- Job: the turning body of a welding robot, between its fixed base and its shoulder. 40 a year.
- Datum: z = 0 at the robot's foot, on the vertical waist axis.
- Base: a fixed rim, 358 mm across, ends at z = 197.
- Waist: reducer seat at z = 215, facing down; motor face at z = 275, facing up.
- Shoulder: axis along x at y = 150, z = 505; reducer seat at x = 90, facing +x; motor face at x = 30, facing −x.
- Each reducer: 244 flange, 210 pilot, eight M10 on 226, and a 170 body reaching 30 behind its seat. Each motor: 110 pilot, four M8 on 145.
- Reducers run in grease, which must be filled, vented and kept in.
- Two cable bundles, looped round the waist axis inside the base, rise at (152, 12) and (−150, −20) through glands with 31 mm spigots and two M5 screws 54 apart.
- Peak torque: 2,690 N m at the shoulder, 1,650 N m at the waist.

Two reducers and two motors need accurate seats on one stiff body, at 40 a year. That suits a sand casting with machined faces. Iron is right here: it is stiff, and this weight sits close to the waist axis.

The skirt ends at z = 200, which leaves 3 mm over the base's rim. A cored ring groove under the deck gives the cables room before they rise through two cored ways.

One upright cheek, 22 mm thick, carries the shoulder. At the deck it is about 180 mm wide, so the peak torque gives 2,690,000 / (22 × 180² / 6) ≈ 23 MPa. A rib behind it stiffens it sideways.

The hub grows to 260 mm to back the reducer's 244 mm flange. Pilot bores have a 1 mm lead-in so that the O-rings enter uncut. Each reducer's room has two drilled ways, one for the grease nipple and one for the vent. The waist motor's four M8 threads run through into the grease, outside its O-ring, so their screws must be set in thread sealant. Drilled marks at both joints, set in line, tell which turn the motor is on; the encoder's stored angle then gives the exact zero.

The model, in build123d:

```python
"""Turret."""

import math
from collections import namedtuple
from functools import cache
from types import SimpleNamespace as Sizes
from build123d import *

PITCH = {2: 0.4, 2.5: 0.45, 3: 0.5, 4: 0.7, 5: 0.8, 6: 1, 8: 1.25, 10: 1.5, 12: 1.75, 16: 2}  # ISO metric coarse
STOCK, DRAFT, LEAD_IN, POCKET_CORNER = 3, 1.5, 0.5, 5.5  # on machined faces of castings; degrees; chamfer of seats; radius
TIGHT = 0.02
O_RING = Sizes(cord=2, wide=2.7, deep=1.5, lead=1)  # a static seal, squeezed by a quarter; its bore's lead-in is twice what it stands proud
UP, DOWN, RIGHT, LEFT, BACK, FRONT = (0, 0, 1), (0, 0, -1), (1, 0, 0), (-1, 0, 0), (0, 1, 0), (0, -1, 0)
SHOULDER_OUT = 150
SHOULDER_UP = 505
BIG = Sizes(name="Large motor", side=130, corner=82, flange=12, pilot=110, pilot_h=6, pcd=145, bolt=8, mount=22, body=128, stator=110, gap=72, hub=36, collar=42, winding=7,
            seal=(25, 40, 7), lip=36, front="6205", front_at=5, rear="6204", stack_at=28, drive=24, reach=45, key=(8, 7, 25), tie=4, tie_pcd=119, tie_screw=30,
            spigot=2, shield=17, seat=TIGHT, brake=90, brake_h=34, brake_pcd=80, brake_bolt=4, brake_screw=40, brake_bore=19, brake_key=(6, 6, 14), encoder=50, encoder_h=14, ear=3,
            ear_pcd=60, ear_screw=8, stub=12, stub_screw=(4, 10), cap=108, cap_wall=3, cap_h=59, cap_end=6, cap_flange=5, socket=(20, 1.5), socket_at=38, socket_h=28, angle=FRONT,
            lead=4, lead_at=48, pins_at=39, edge=0.5, gear_screw=(8, 40), gear_web=25)
RV110 = Sizes(od=244, flange=22, pilot=210, pilot_h=10, body=204, case=50, out=160, face=55, rear=170, rear_h=30, pcd=226, bolt=10, bolts=8, out_pcd=120, out_bolt=12, outs=12, dowel=(10, 24), dowel_at=40, motor=60, ratio=129)
WAIST_SEAT = 215
TURRET = Sizes(skirt=200, deck=270, hub=130, wall=(66, 90), outlet=(152, 12), outlet_top=312, gland=(-150, -20), gland_top=330,
               outline=[(0, -20, 200), (175, -65, 30), (172, 55, 30), (0, 0, 192), (-172, 45, 32), (-175, -85, 40)])
SHOULDER_SEAT = 90
Holes = namedtuple("Holes", "name up points d depth thread sink pitch cone ream", defaults=(0, None, 0, 0, False))
Seat = namedtuple("Seat", "name up at d depth fit lead", defaults=(False, LEAD_IN))  # a pocket from `at` down, round or (wide, high); a fit has a lead-in
Facing = namedtuple("Facing", "name up at size")  # a flat face through `at`; a round one if size is a number


def plane(up, at=(0, 0, 0)):
    return Plane(origin=at, x_dir=BACK if abs(up[0]) > 0.9 else RIGHT, z_dir=up)


def circle(up, at, pcd, count, start=0):
    """Points on a bolt circle."""
    return [plane(up, at).from_local_coords(Vector(pcd / 2, 0, 0).rotate(Axis.Z, start + 360 * k / count)) for k in range(count)]


def rounded(points):
    """A face through corners (u, v) or (u, v, radius)."""
    face = Face(Wire.make_polygon([(p[0], p[1], 0) for p in points]))
    for p in points:
        if len(p) > 2:
            face = face.fillet_2d(p[2], [min(face.vertices(), key=lambda v: math.dist((v.X, v.Y), p[:2]))])
    return face if face.normal_at().Z > 0 else -face


def wrapped(rounds, grow=0):
    """The face that a band encloses, laid anticlockwise round circles (u, v, radius); a negative radius presses it in."""
    rounds, runs, edges = [(Vector(u, v), r + grow) for u, v, r in rounds], [], []
    for (a, r), (b, s) in zip(rounds, rounds[1:] + rounds[:1]):
        out = (b - a).normalized().rotate(Axis.Z, -math.degrees(math.acos((r - s) / (b - a).length)))
        runs.append((a + out * r, b + out * s))
    for (p, q), (n, _) in zip(runs, runs[1:] + runs[:1]):
        edges += [Edge.make_line(p, q), Edge.make_tangent_arc(q, q - p, n)]
    return Face(Wire(edges))


def pad(at, face, height, edge=0, draft=DRAFT, back=0, mode=Mode.ADD):
    """A drafted pad on a plane, `height` up and `back` down from it, with its far edges rounded."""
    with BuildPart() as solid:
        for way, far in ((1, height), (-1, back)):
            if far:
                extrude(face if way > 0 else -face, amount=far, taper=draft)
        if edge:
            ends = solid.faces().filter_by(Plane.XY).sort_by(Axis.Z)
            fillet([e for f in [ends[-1]] * bool(height) + [ends[0]] * bool(back) for e in f.edges()], edge)
    return add(at * solid.part, mode=mode)


def ring(at, points, mode=Mode.ADD):
    """Revolves corners (radius, height[, fillet]) about a plane's normal."""
    return add(at * Solid.revolve(Plane.XZ * rounded(points), 360, Axis.Z), mode=mode)


def blend(builder, radius):
    """Fillets the seam that the last feature made."""
    fillet(builder.edges(Select.NEW), radius)


def oblong(wide, high, radius, at=(0, 0)):
    return rounded([(at[0] + u * wide / 2, at[1] + v * high / 2, radius) for u, v in ((1, 1), (-1, 1), (-1, -1), (1, -1))])


def tapped(name, up, points, d, engaged):
    """Tapped two pitches past the screw's tip and drilled three further."""
    thread = engaged + 2 * PITCH[d]
    return Holes(name, up, points, d, thread + 3 * PITCH[d], thread)


def zero_mark(up, at):
    """A drilled dimple. Set in line with its mate across a joint, it tells the motor's turn, and the encoder's stored angle does the rest"""
    return Holes("zero mark", up, [Vector(at) + Vector(up) * 0.5], 3, 1.5)


def cutters(f):
    """What a feature takes away."""
    over = 2 * STOCK + 1
    if isinstance(f, Facing):
        outline = Face(Wire.make_circle(f.size / 2)) if isinstance(f.size, (int, float)) else Face.make_rect(*f.size)
        return [Solid.extrude(plane(f.up, f.at) * outline, Vector(f.up) * over)]
    if isinstance(f, Seat) and isinstance(f.d, tuple):
        return [Solid.extrude(plane(f.up, f.at).offset(-f.depth) * oblong(*f.d, POCKET_CORNER), Vector(f.up) * (f.depth + over))]
    if isinstance(f, Seat):
        r, c = f.d / 2, f.lead * f.fit
        points, places = [(0, -f.depth), (r, -f.depth), *[(r, -c), (r + c, 0)] * f.fit, (r + c, 0.01 if f.fit else over), (0, 0.01 if f.fit else over)], [f.at]
    else:
        r, core = f.d / 2, (f.d - (f.pitch or PITCH[f.d]) if f.thread else f.d) / 2
        points = [(0, -f.depth - core * math.tan(math.radians(20))), (core, -f.depth), *[(core, -f.thread), (r, -f.thread)] * bool(f.thread)]
        points += [(r, -f.sink[1]), (f.sink[0] / 2, -f.sink[1]), (f.sink[0] / 2, over), (0, over)] if f.sink else [*[(r, r - f.cone / 2)] * bool(f.cone), (max(r, f.cone / 2), 0.01), (0, 0.01)]
        places = f.points
    tool = Solid.revolve(Plane.XZ * rounded(points), 360, Axis.Z)
    return [plane(f.up, p) * tool for p in places]


def machine(features):
    for f in features:
        add(cutters(f), mode=Mode.SUBTRACT)


NIPPLE_THREAD = 5.5


def reducer_seats(rv, up, seat, mouth=0):
    """What a housing needs on the input side of a cycloidal reducer whose flange lies at `seat`."""
    at, way = Vector(seat), Vector(up)
    return [*[Seat("room for the flange", up, at + way * mouth, rv.od + 4, mouth)] * bool(mouth),
            Seat("room for the carrier", up, at, rv.rear + 6, rv.rear_h + 3), Seat("reducer pilot", up, at, rv.pilot, rv.pilot_h + 2, True, O_RING.lead),
            tapped("reducer threads", up, circle(up, seat, rv.pcd, rv.bolts, 180 / rv.bolts), rv.bolt, flange_screw(rv) - rv.flange)]


def grease_ways(up, ports, depth):
    """Inlet and vent of a reducer's grease room."""
    return Holes("grease ways", up, ports, 6, depth, NIPPLE_THREAD + 3)


def flange_screw(rv):
    return 5 * math.ceil((rv.flange + 1.3 * rv.bolt) / 5)


def motor_threads(up, face, m=BIG):
    return tapped("motor threads", up, circle(up, face, m.pcd, 4, 45), m.bolt, m.mount - m.flange)


def motor_seats(up, face, through):
    """Pilot and four threads for a large motor whose flange lies at `face`."""
    return [Seat("way for the shaft", up, face, BIG.pilot - 14, through), Seat("motor pilot", up, face, BIG.pilot, BIG.pilot_h + 1, True, O_RING.lead), motor_threads(up, face)]


WAIST_MOTOR = WAIST_SEAT + RV110.motor
SHOULDER = (SHOULDER_OUT, SHOULDER_UP)
SHOULDER_FACE = SHOULDER_SEAT - RV110.motor
WAIST_PORTS = grease_ways(UP, [(-76, 0, WAIST_MOTOR), (0, -76, WAIST_MOTOR)], 30)
SHOULDER_PORTS = grease_ways(LEFT, [(SHOULDER_FACE, SHOULDER_OUT, SHOULDER_UP + z) for z in (-75, 75)], 30)
WAIST_PAD = Facing("waist motor pad", UP, (0, 0, WAIST_MOTOR), 2 * BIG.corner + 4)
WAIST_MOUTH = Seat("waist motor's lead-in", UP, WAIST_PAD.at, BIG.pilot, BIG.pilot_h, True, O_RING.lead)
TURRET_CUTS = [
    Facing("gate", DOWN, (0, -216, TURRET.skirt + 1), (200, 34)),
    *reducer_seats(RV110, DOWN, (0, 0, WAIST_SEAT), WAIST_SEAT - TURRET.skirt),
    Seat("waist motor pilot", DOWN, (0, 0, WAIST_SEAT + RV110.rear_h + 3), BIG.pilot, 31, True), WAIST_PAD, WAIST_MOUTH,
    tapped("waist motor threads", DOWN, circle(DOWN, (0, 0, WAIST_SEAT + RV110.rear_h + 3), BIG.pcd, 4, 45), BIG.bolt, 28), WAIST_PORTS,
    Facing("shoulder face", RIGHT, (SHOULDER_SEAT, *SHOULDER), 2 * TURRET.hub + 6),
    *reducer_seats(RV110, RIGHT, (SHOULDER_SEAT, *SHOULDER)),
    Facing("shoulder motor pad", LEFT, (SHOULDER_FACE, *SHOULDER), 180),
    *motor_seats(LEFT, (SHOULDER_FACE, *SHOULDER), 30), SHOULDER_PORTS]
TURRET_MARKS = [zero_mark(BACK, (0, TURRET.outline[3][2] - 0.2, TURRET.skirt + 7)), zero_mark(BACK, (SHOULDER_SEAT - 6, SHOULDER_OUT + TURRET.hub - 0.3, SHOULDER_UP))]


@cache
def turret_blank():
    t, deck = TURRET, Plane.XY.offset(TURRET.deck - 10)
    with BuildPart() as turret:
        pad(Plane.XY.offset(t.skirt), wrapped(t.outline), t.deck - t.skirt, 8)
        pad(deck, Face(Wire.make_circle(BIG.corner + 1)), WAIST_MOTOR + STOCK - t.deck + 10)
        blend(turret, 6)
        pad(deck, oblong(120, 124, 14, (t.outlet[0] - 16, 0)), t.outlet_top - t.deck + 10, 8)
        blend(turret, 3)
        pad(deck, oblong(66, 96, 14, t.gland), t.gland_top - t.deck + 10, 8)
        blend(turret, 8)
        cheek = wrapped([(*SHOULDER, t.hub - 4), (-22, t.deck - 16, 12), (132, t.deck - 16, 12)])
        pad(Plane.YZ.offset(sum(t.wall) / 2), cheek, (t.wall[1] - t.wall[0]) / 2 - 1, 4, back=(t.wall[1] - t.wall[0]) / 2 - 1)
        ring(plane(RIGHT, (0, *SHOULDER)), [(0, SHOULDER_FACE - STOCK), (85, SHOULDER_FACE - STOCK), (87, 47, 8), (93, 56, 6), (103, 63, 6), (t.hub - 1, 64, 5), (t.hub, SHOULDER_SEAT + STOCK), (0, SHOULDER_SEAT + STOCK)])
        blend(turret, 6)
        pad(Plane.YZ.offset(t.wall[0] + 6), wrapped([(SHOULDER_OUT, SHOULDER_UP - 60, 44), (100, t.deck - 12, 14), (150, t.deck - 12, 14)]), 0, 6, back=32)
    return turret.part


@cache
def turret_cores():
    t = TURRET
    with BuildPart() as ways:  # the groove for the harness, and its two ways up through the deck
        ring(Plane.XY, [(132, t.skirt - 40), (172, t.skirt - 40), (173, t.skirt), (172, t.deck - 14, 8), (132, t.deck - 14, 8), (131, t.skirt)])
        for at, top in ((t.outlet, t.outlet_top), (t.gland, t.gland_top)):
            ring(plane(UP, (*at, 0)), [(0, t.deck - 40), (18, t.deck - 40), (16.5, top + 30), (0, top + 30)])
    with BuildPart() as waist:
        ring(Plane.XY, [(0, t.skirt - 40), (RV110.rear / 2 - 1, t.skirt - 40), (RV110.rear / 2, t.skirt), (RV110.rear / 2 - 1, WAIST_SEAT + RV110.rear_h), (45, WAIST_SEAT + RV110.rear_h), (43, WAIST_MOTOR + 30), (0, WAIST_MOTOR + 30)])
    with BuildPart() as shoulder:
        ring(plane(RIGHT, (0, *SHOULDER)), [(0, 0), (45, 0), (45, SHOULDER_SEAT - RV110.rear_h), (RV110.rear / 2, SHOULDER_SEAT - RV110.rear_h), (RV110.rear / 2, SHOULDER_SEAT + 25), (0, SHOULDER_SEAT + 25)])
    return [ways.part, waist.part, shoulder.part]


DECK_GLAND = Sizes(d=40, high=22, spigot=31, deep=14, flange=6, screws=54, grip=20)
GLAND_SEATS = {"Arm": (*TURRET.outlet, TURRET.outlet_top), "Turret": (*TURRET.gland, TURRET.gland_top)}
GLAND_THREADS = [tapped("gland threads", UP, circle(UP, seat, DECK_GLAND.screws, 2, 90), 5, 10) for seat in GLAND_SEATS.values()]
blank = turret_blank()
cores = turret_cores()
features = [*TURRET_CUTS, *GLAND_THREADS, *TURRET_MARKS]

with BuildPart() as part:
    add(blank)
    for core in cores:
        add(core, mode=Mode.SUBTRACT)
    machine(features)

result = part.part
```
